The joint encoders of a painting robot live on a small lithium pack when power is off. The pack hangs on the inside of this lid, so that both come out together.

- Opening to close: 48 × 86 mm, in a flat recess of 78 × 104 mm with 9 mm corners, 2 to 3.7 mm deep.
- From the opening's centre, the housing has M4 threads at (±31, ±37), the second figure along the long side.
- The pack weighs 55 g. Its two ears are 3 mm thick and lie on the long centre line, 37 mm either side of the centre, each with an M4 × 8 screw put in from inside.
- A 1.5 mm rubber gasket lies under the lid. Inside pressure reaches 2 kPa; outside there is paint mist.
- Needed: 300 a year.

A flat plate does this job: 76 × 102 mm with 8 mm corners, which leaves 1 mm all round in the recess. I cut it from 5052-H32 sheet by laser, tap it, tumble the edges for the hand that lifts it out, and paint it.

Pressure is no load to speak of: 2 kPa on the whole plate is 0.002 × 76 × 102 = 16 N. The pack's screws set the thickness. They reach 8 − 3 = 5 mm past the ears, so a 5 mm plate takes all of that in thread and nothing stands out in front. These two holes go right through, and threadlocker seals them. The plate is also stiff enough to press the gasket between screws 62 and 74 mm apart, which pass through 4.5 mm holes at the corners.

The model, in build123d:

```python
"""Battery lid, lying flat: its outer face is on z = 0, and the pack's side at z = 5.
The opening's centre is at x = -219, y = 115, and the long side runs along y."""

import math
from typing import NamedTuple
from build123d import *

GASKET = 1.2
PITCH = {3: 0.5, 4: 0.7, 5: 0.8, 6: 1, 8: 1.25, 10: 1.5, 12: 1.75, 32: 1.5}
TAP_DRILL = {3: 2.5, 4: 3.3, 5: 4.2, 6: 5, 8: 6.8, 10: 8.5, 12: 10.2, 32: 30.5}
CLEAR = {3: 3.4, 4: 4.5, 5: 5.5, 6: 6.6, 8: 9, 10: 11, 12: 14}
CENTRE = ((0, 0),)
UP = (Align.CENTER, Align.CENTER, Align.MIN)
CUT = Mode.SUBTRACT


def tan(a):
    return math.tan(math.radians(a))


def corners(u, v, about=(0, 0)):
    return [(about[0] + a * u, about[1] + b * v) for a in (1, -1) for b in (1, -1)]


def rounded(w, h, r, about=(0, 0)):
    return [(about[0] + a * w / 2, about[1] + b * h / 2, r) for a, b in ((1, 1), (-1, 1), (-1, -1), (1, -1))]


class Seam(NamedTuple):
    """A set of screws along an axis: their heads bear at seat, they enter the thread at mouth."""
    axis: str
    m: int
    length: int
    seat: float
    mouth: float
    at: list

    @property
    def way(self):
        return 1 if self.seat > self.mouth else -1

    @property
    def floor(self):
        """Where the full thread ends, two pitches past the screw's tip."""
        return self.seat - self.way * (self.length + 2 * PITCH[self.m])


BOX_Z = 115
HATCH_AT = (-219, BOX_Z)
HATCH = (76, 102)
HATCH_T = 5
HATCH_SEAT = -68
HATCH_X = HATCH_SEAT - GASKET
PACK_EARS = 37
PACK_SCREWS = Seam("x", 4, 8, HATCH_X + 3, HATCH_X, [(HATCH_AT[0], HATCH_AT[1] + v) for v in (PACK_EARS, -PACK_EARS)])
HATCH_SCREWS = Seam("x", 4, 12, HATCH_X - HATCH_T, HATCH_SEAT, corners(31, 37, HATCH_AT))


def spot(axis, h, p=(0, 0)):
    """The point h along an axis; p gives the other two coordinates, in the order x, y, z."""
    return Vector({"x": (h, *p), "y": (p[0], h, p[1]), "z": (*p, h)}[axis])


def facing(axis, h, way=1, p=(0, 0)):
    """A place at that point whose z looks along the axis, and whose x is the first of the other two."""
    return Location(Plane(spot(axis, h, p), x_dir=spot(axis, 0, (1, 0)), z_dir=spot(axis, way)))


def outline(plane, points):
    """A closed sketch through points (u, v) or (u, v, corner radius)."""
    if sum(p[0] * q[1] - p[1] * q[0] for p, q in zip(points, points[1:] + points[:1])) < 0:
        points = points[::-1]
    with BuildSketch() as sketch:
        Polygon(*[p[:2] for p in points], align=None)
        for u, v, *radius in points:
            if radius and radius[0]:
                fillet(sketch.vertices().sort_by_distance((u, v, 0))[0], radius[0])
    return plane * sketch.sketch.face()


def prism(axis, points, a, b, draft=0, mode=Mode.ADD):
    """An outline extruded from a to b; with draft it narrows toward b."""
    plane = Plane(facing(axis, a, 1 if b > a else -1))
    flip = round(plane.y_dir.dot(spot(axis, 0, (0, 1))))
    extrude(outline(plane, [(u, flip * v, *r) for u, v, *r in points]), abs(b - a), taper=draft, mode=mode)


def barrel(axis, d, a, b, at=CENTRE, mode=Mode.ADD):
    with Locations(*[facing(axis, min(a, b), 1, p) for p in at]):
        Cylinder(d / 2, abs(b - a), align=UP, mode=mode)


def turned(axis, profile, at=CENTRE, mode=Mode.ADD):
    """A profile of (radius, place along the axis[, corner radius]) revolved about each point."""
    with BuildPart(mode=Mode.PRIVATE) as one:
        revolve(outline(Plane.XZ, profile), Axis.Z)
    with Locations(*[facing(axis, 0, 1, p) for p in at]):
        add(one.part, mode=mode)


def tap(axis, m, mouth, floor, at, through=False):
    """Tapped holes; a blind one is drilled two pitches deeper and ends in the drill's point."""
    if through:
        return barrel(axis, m, mouth, floor, at, CUT)
    out, r = 1 if mouth > floor else -1, TAP_DRILL[m] / 2
    end = floor - out * 2 * PITCH[m]
    turned(axis, [(0, mouth), (m / 2, mouth), (m / 2, floor), (r, floor), (r, end), (0, end - out * r * tan(20))], at, CUT)


with BuildPart() as lid:
    prism("z", rounded(*HATCH, 8, HATCH_AT), 0, HATCH_T)
    barrel("z", CLEAR[HATCH_SCREWS.m], 0, HATCH_T, HATCH_SCREWS.at, CUT)
    tap("z", PACK_SCREWS.m, HATCH_T, 0, PACK_SCREWS.at, True)

result = lid.part
```
